A drone's camera gimbal is heavier on its motor side. Without correction its parts pull about 93 g·mm to the left of the roll axis, and the roll motor would have to hold that all the time. Design the counterweight.

Measure x to the left from the aircraft's middle plane. The roll axis lies at x = 2 mm. The weight goes into the camera's right end cap, a round pocket of 14.1 mm with its flat floor at x = -17.8 mm. Free room reaches from there to x = -10 mm. It stays in for life, through hard landings.

Hall sensors in the gimbal motors and a compass in the fuselage must not be disturbed. Every gram counts in flight time. We need 50,000 a year, at the lowest price.

Steel is cheap, but it would disturb the Hall sensors and the compass. Brass isn't magnetic and is denser, so the piece stays short and its mass sits far out, where a gram does most.

The pocket sets the diameter at 14 mm, with 0.05 mm of play all round for glue. The length then follows from the balance. A disc 4 mm long has 616 mm³ and weighs 5.2 g. Its middle lies at x -15.8, or 17.8 mm from the roll axis, so it gives 93 g·mm.

A plain disc needs no turning. It is sawn from 14 mm round bar and tumbled to take off the burrs. An error of 0.1 mm in length changes the balance by about 2 g·mm, or 0.02 mN·m, which the motor doesn't notice. The flat face is glued to the pocket's floor.

The part in build123d (millimetres):

```python
"""Balance weight. It brings the centre of mass of all that turns about the roll axis on to that axis.

z = 0 is the face on the pocket's floor, at x = -17.8 in the aircraft; z runs the same way as x, to the left.
"""

import math
from build123d import *

DRAFT = 0.6
WEIGHT_D, WEIGHT_L = 14.0, 4.0


def tan(degrees):
    return math.tan(math.radians(degrees))


def peg(x, y, d, z0, z1, draft=DRAFT):
    """A round of diameter d at z0, extruded to z1; it narrows on the way by draft."""
    base = Plane((x, y, z0), x_dir=(1, 0, 0), z_dir=(0, 0, z1 - z0))
    high = abs(z1 - z0)
    return Solid.make_cone(d / 2, d / 2 - high * tan(draft), high, base) if draft else Solid.make_cylinder(d / 2, high, base)


def bosses(places, d, z0, z1, draft=DRAFT, on=Plane.XY):
    add([on * peg(x, y, d, z0, z1, draft) for x, y in places])


CENTRE = [(0, 0)]

with BuildPart() as weight:
    bosses(CENTRE, WEIGHT_D, 0, WEIGHT_L, 0)

result = weight.part
```
